A robot arm stands on a vehicle's cabinet, on a steel plate whose top is 877 mm above the floor. The right half of that top needs a cover that can be taken off while the arm stays put. From the arm's axis, with x to the rear and y to the right, the foot is 205 mm across and seats in a recess of 207 mm. The cabinet's front is at x -142, where the side skin's folded edge comes in to y 282; the side skin's inner face is at y 293, and the rear skin's outer face bows out to x 209, on a radius of 2500 mm. Between the two the skin cuts the corner at 45°, on the outside from x 140, y 295 to x 198, y 237. The steel plate's front edge is at x -137, and the front panel ends at a height of 865 mm. M4 threads lie at x -116, y 130 and at x 99, y 105 and 255. A 40 mm grommet for tool cables belongs at x -3, y 228, over a 56 mm hole in the steel plate. Make 50 a year.

A one-piece top would be trapped under the arm, so this cover ends 0.5 mm short of the centreline, with a half-round cut of 207 mm that clears the foot by 1 mm. Unscrewed, it lifts over the side skin's edge and slides away.

It lies flat on the steel plate, which carries any weight put on it. So 2 mm DC01 is enough, laser-cut, bent once and powder coated. The front edge is folded down to 866 mm, 1 mm above the front panel, and hides the steel plate's edge. At the outer front corner I cut the sheet back by 5 mm beyond y 281, so that the fold clears the side skin's own folded edge.

The outer edge follows the side and rear skins, 0.8 mm inside them. Three 4.5 mm holes match the threads, and a 40 mm hole takes the grommet.

The model, in OpenSCAD:

```openscad
// Right lid. x runs to the rear from the vehicle's middle, so the arm's axis is at x 416; z runs up from the floor.

$fn = 96;
eps = 0.1;

HALF_W = 295;  // over the side skins
NOSE_X = 614;  // where the cut corners meet the bowed ends
CORNER = 58;
BOW_ANGLE = 5.2;
BOW_R = 2500;  // the ends bow out to 625
SEAM = 1;  // gap between two skins
SKIN = 2;
BEND_R = 2;
CABINET_X = 274;
ARM_Z = 877;
CABINET_RETURN_Y = 282;
CABINET_FLANGE_Z = 866;
LID_SCREWS = [[300, 130], [515, 105], [515, 255]];
GROMMET = [413, 228];
GROMMET_D = 40;
ARM_X = 416;
FOOT_D = 205;
FOOT_PAD_D = FOOT_D + 2;
CLEAR_M4 = 4.5;

BOW_TIP = NOSE_X + (HALF_W - CORNER) * tan(BOW_ANGLE);
INSIDE = SKIN + 0.8;  // plates stand this far in from the outline
LID_TOP = ARM_Z + SKIN;

function arc(c, r, from, to, steps) =
    [for (i = [0:steps]) let (a = from + (to - from) * i / steps) c + r * [cos(a), sin(a)]];

// Holes that run down through the lid's top.
module holes(points, d) {
    for (p = points)
        translate([p[0], p[1], ARM_Z - eps])
            cylinder(d = d, h = SKIN + 2 * eps);
}

// The section of the folded sheet, with x across and z up.
module strip() {
    outer_r = SKIN + BEND_R;
    c = [CABINET_X + outer_r, LID_TOP - outer_r];
    polygon(concat(
        [[BOW_TIP, LID_TOP]],
        arc(c, outer_r, 90, 180, 24),
        [[CABINET_X, CABINET_FLANGE_Z], [CABINET_X + SKIN, CABINET_FLANGE_Z]],
        arc(c, BEND_R, 180, 90, 24),
        [[BOW_TIP, ARM_Z]]
    ));
}

// The vehicle's outline from its middle to its end, moved in.
module plan(inset) {
    corner_r = SKIN + BEND_R;
    offset(r = corner_r - inset)
        offset(delta = -corner_r)
            polygon(concat(
                [[0, -HALF_W], [NOSE_X - CORNER, -HALF_W], [NOSE_X, CORNER - HALF_W]],
                arc([BOW_TIP - BOW_R / cos(BOW_ANGLE), 0], BOW_R, -BOW_ANGLE, BOW_ANGLE, 52),
                [[NOSE_X, HALF_W - CORNER], [NOSE_X - CORNER, HALF_W], [0, HALF_W]]
            ));
}

module right_lid() {
    difference() {
        intersection() {
            translate([0, SEAM / 2 + HALF_W, 0])
                rotate([90, 0, 0])
                    linear_extrude(HALF_W)
                        strip();
            translate([0, 0, CABINET_FLANGE_Z - eps])
                linear_extrude(LID_TOP - CABINET_FLANGE_Z + 2 * eps)
                    plan(INSIDE);
        }
        translate([CABINET_X - eps, CABINET_RETURN_Y - SEAM, CABINET_FLANGE_Z - eps])
            cube([
                SKIN + BEND_R + 1 + eps,
                HALF_W - CABINET_RETURN_Y + SEAM,
                LID_TOP - CABINET_FLANGE_Z + 2 * eps
            ]);
        holes([[ARM_X, 0]], FOOT_PAD_D, $fn = 360);
        holes(LID_SCREWS, CLEAR_M4);
        holes([GROMMET], GROMMET_D);
    }
}

right_lid();
```
